When a medic pushes a loaded stretcher forward onto an unmanned carrier's deck, its rear foot has to find its place by itself. Another piece guides the foot's outer side; design the one for its inner side. The foot is 48 mm wide and 24 mm long, has a 6 mm sole with lower edges rounded to 4 mm, and slides on a flat 3 mm aluminium deck. It may arrive some 15 mm off line, and should end with less than 1 mm of play on this side. Stretcher and casualty weigh about 142 kg; if the carrier lurches, half of that may press sideways on this part at 1 g, so 700 N. Grit, mud and boots come with the job. Left and right stretchers each need one, which makes 200 a year.

A flat plate with a shaped edge is enough. I make it 8 mm thick, so that it stands 2 mm higher than the sole, and low enough to step over.

The edge beside the foot is straight in the middle and stands 0.75 mm off the foot. Towards both ends it flares away by 16 mm over 35 mm of length, which catches a foot that comes in off line. Radii of 20 mm join the slopes to the straight, so the foot doesn't catch. Only the rear flare is needed for entry, but with both ends alike it doesn't matter which face lies up, on either side of the vehicle.

It is 110 mm long and 26 mm wide, with two 6.6 mm holes 40 mm apart for M6 screws through the deck. The deck's holes are 6.6 mm too, so the plate can shift by 0.6 mm, and the gap could grow to 1.35 mm. It is therefore set with a foot in place and a 0.75 mm shim on each side of it: the plate is pushed up to its shim before the screws are tightened. Above the foot's rounded edge, 4 mm of the plate's height bears: 700 N on 24 × 4 mm is 7.3 MPa, so 6061 is ample; hard anodising is there for the grit. The outline is laser cut, the holes are drilled, and tumbling takes off the sharp edges.

The part in CadQuery (millimetres):

```python
"""Foot guide. x points inboard and y aft; the foot's middle lies at x = 56, y = 0."""

import cadquery as cq

SIDES = (1, -1)
CLEAR = {3: 3.4, 4: 4.5, 5: 5.5, 6: 6.6, 8: 9, 10: 11, 12: 13.5, 14: 15.5, 16: 16.5}  # clearance holes
BEARER_X = 490
STRETCHER_X = 247
POLE_HALF = 187
STIRRUP_HALF = 24
GUIDE_T = 8
LATCH_R = BEARER_X - STRETCHER_X - POLE_HALF
GUIDE_HALF, GUIDE_FLARE, GUIDE_YS, GUIDE_W = STIRRUP_HALF + 0.75, 16, (20, 55), 26  # flared guides on both sides of the stirrup, which is the foot
GUIDE_SCREWS = [(LATCH_R + GUIDE_HALF + GUIDE_W / 2, side * GUIDE_YS[0]) for side in SIDES]


def flared_edge(side):
    """The edge of a guide beside the outer rear stirrup, from front to rear."""
    near, far = (LATCH_R + side * (GUIDE_HALF + flare) for flare in (0, GUIDE_FLARE))
    return [(far, -GUIDE_YS[1]), (near, -GUIDE_YS[0]), (near, GUIDE_YS[0]), (far, GUIDE_YS[1])]


back = LATCH_R + GUIDE_HALF + GUIDE_W

result = (
    cq.Workplane("XY")
    .polyline([*flared_edge(1), (back, GUIDE_YS[1]), (back, -GUIDE_YS[1])])
    .close()
    .extrude(GUIDE_T)
    .edges("|Z and (not <X) and (not >X)").fillet(5)
    .edges("|Z and <X").fillet(20)
    .edges("|Z and >X").fillet(4)
    .faces(">Z").workplane(origin=(0, 0, 0))
    .pushPoints(GUIDE_SCREWS)
    .hole(CLEAR[6])
)
```
